The knee of a small walking-figure robot has a link on each side, joined by a crossbar. This is the inner one. It gives knee and ankle their second bearings and holds the top of a stay that keeps the calf parallel.

Datum: midway between the knee and ankle axes; x is the distance from the robot's middle plane.
- Knee and ankle: axes 26 mm apart at the same height. Thigh and crank have flat faces at x 25 and take 1.7 mm pivot screws, 6 mm long.
- Crossbar: end face at x 24.7, 4.6 mm wide, from 6.5 mm below the datum to 7 above. It takes a 1.7 mm screw 3 mm above the datum and the stay's 2 mm screw 3.7 below.
- Stay: lies between x 16.9 and 19.7, on a 3 mm sleeve 6 mm long.
- Load: the robot's whole weight, 6.9 N, which one leg holds for a step, taken on one pivot.
- Fits either leg; 60 a year.

A flat plate does the job: 2.4 mm thick, 37 mm long and 13.5 mm high, with its outer face on the crossbar and 0.3 mm clear of thigh and crank. Under each pivot head is a recess 0.4 mm deep, so 2 mm of plate bears on the screw. All 6.9 N on one 1.7 mm pivot gives about 2 MPa.

The stay runs further inboard, so a 6 mm boss reaches in to x 20 and stops 0.3 mm short of it. The stay's sleeve seats 2.7 mm deep, through this boss and into the plate, and its screw carries on into the crossbar. That one screw clamps the sleeve and also fixes the link. A second screw above stops the link turning on the bar.

The outline is the same toward the knee and the ankle, so one print suits both legs. It lies flat on the bed with the boss up, in PLA, and needs no support.

CAD program (CadQuery, mm):

```python
"""Knee inner link."""

import cadquery as cq

PLAY = 0.3  # between faces that pass each other
SCREW_D, SMALL = 2, 1.7  # thread-forming screws, which lock themselves; each enters two diameters or more
CLEAR_D = {SCREW_D: 2.3, SMALL: 2.05}
END_PLAY = 0.2  # under the head of a pivot screw
EYE_R = 3
RECESS_D = 4
SLEEVE_SEAT_D = 3.1
SLEEVE_L = 6
KNEE_SPAN = 26
STAY_PIN_Z = -3.7  # from the knee
LEG_PLATE_X = 25
KNEE_INNER = (22.3, LEG_PLATE_X - PLAY)
KNEE_R = 5.5
KNEE_BAR_Z = (-6.5, 7)
KNEE_SCREW_UP = 3
KNEE_RECESS = 0.4
STAY = (16.9, 19.7)
CALF_CHEEK = (STAY[1] + PLAY, KNEE_INNER[1])


def symmetric(points):
    return [*points, *((-u, v) for u, v in reversed(points))]


outline = symmetric([
    (KNEE_SPAN / 2 + 2, KNEE_BAR_Z[0]),
    (KNEE_SPAN / 2 + KNEE_R, -2.5),
    (KNEE_SPAN / 2 + KNEE_R, KNEE_BAR_Z[1] - 1),
    (KNEE_SPAN / 2 + KNEE_R - 1, KNEE_BAR_Z[1]),
])
knees = [(-KNEE_SPAN / 2, 0), (KNEE_SPAN / 2, 0)]

# the bar, with the boss for the stay's pivot
inner = (
    cq.Workplane("YZ", origin=(KNEE_INNER[0], 0, 0))
    .polyline(outline).close()
    .extrude(KNEE_INNER[1] - KNEE_INNER[0])
    .pushPoints([(0, STAY_PIN_Z)]).circle(EYE_R)
    .extrude(CALF_CHEEK[0] - KNEE_INNER[0])
)

# clearance holes, and recesses for the heads of the knee screws
inner = (
    inner
    .pushPoints([(0, KNEE_SCREW_UP), *knees]).circle(CLEAR_D[SMALL] / 2).cutThruAll()
    .pushPoints([(0, STAY_PIN_Z)]).circle(CLEAR_D[SCREW_D] / 2).cutThruAll()
    .pushPoints(knees).circle(RECESS_D / 2).cutBlind(KNEE_RECESS)
)

# the seat of the stay pivot's sleeve
sleeve_seat = (
    cq.Workplane("YZ", origin=(STAY[0] - END_PLAY, 0, STAY_PIN_Z))
    .circle(SLEEVE_SEAT_D / 2)
    .extrude(SLEEVE_L)
)

result = inner.cut(sleeve_seat)
```
